If a slide of our glue robot overruns, it hits a polyurethane ring. Please design what holds that ring. There are eight in a machine, so 1,600 a year, all alike.

Heights count from the slide's plate, an aluminium one with an M4 thread under each ring. The ring has a 7 mm bore, is 10 high and must sit from 12 to 22. An M4 x 30 screw with a 9 mm washer, 0.8 thick, comes down from above; the thread in the plate is at least 8.5 deep. A guide rail runs 8 mm from the screw's axis. The worst crash, the loaded table at 300 mm/s, puts 640 N sideways on the ring, at 17 up. Indoors, with no oil.

A side blow at 17 mm height tries to tip the post about the edge of its foot, and the screw has to hold it down. With a 12 mm foot the screw feels 640 × 17/6 = 1.8 kN. A plain 7 mm sleeve would make it 3.1 kN. So the post is wide below and narrow above.

The foot is 12 mm across and 12 mm high. Its shoulder carries the ring at the right height, and it keeps 2 mm from the rail. The neck is 7 mm across and 10 mm high, as the ring is, so the washer closes on steel and the screw stays tight. At the neck's root the blow gives 640 × 5/27.9 = 115 MPa, which steel bears easily.

A 4.5 mm bore runs through. The piece is turned from free-cutting steel in one chucking, tumbled, and zinc-plated against rust.

CAD program (build123d, mm):

```python
"""Buffer post. Its wide foot takes a crash at full speed: 640 N on the ring pull 1.8 kN in the screw."""

from build123d import *

CLEARANCE = {3: 3.4, 4: 4.5, 5: 5.5, 6: 6.6, 8: 9}  # ISO 273, medium
BUFFER_BORE = 7
BUFFER_H = 10
BUFFER_FOOT = (12, 12)  # of the post: diameter, height
BUFFER_TOP = BUFFER_FOOT[1] + BUFFER_H


def turned(*profile):
    """A body about z from its radii and heights."""
    with BuildSketch(Plane.XZ) as section:
        Polygon(*profile, align=None)
    revolve(section.sketch.faces(), Axis.Z)


def buffer_post_profile():
    (foot, foot_h), neck = BUFFER_FOOT, BUFFER_BORE / 2
    return [(neck - 0.3, BUFFER_TOP), (neck, BUFFER_TOP - 0.3), (neck, foot_h), (foot / 2, foot_h)]


with BuildPart() as post:
    turned((0, 0), (0, BUFFER_TOP), *buffer_post_profile(), (BUFFER_FOOT[0] / 2, 0))
    Hole(CLEARANCE[4] / 2)

result = post.part
```
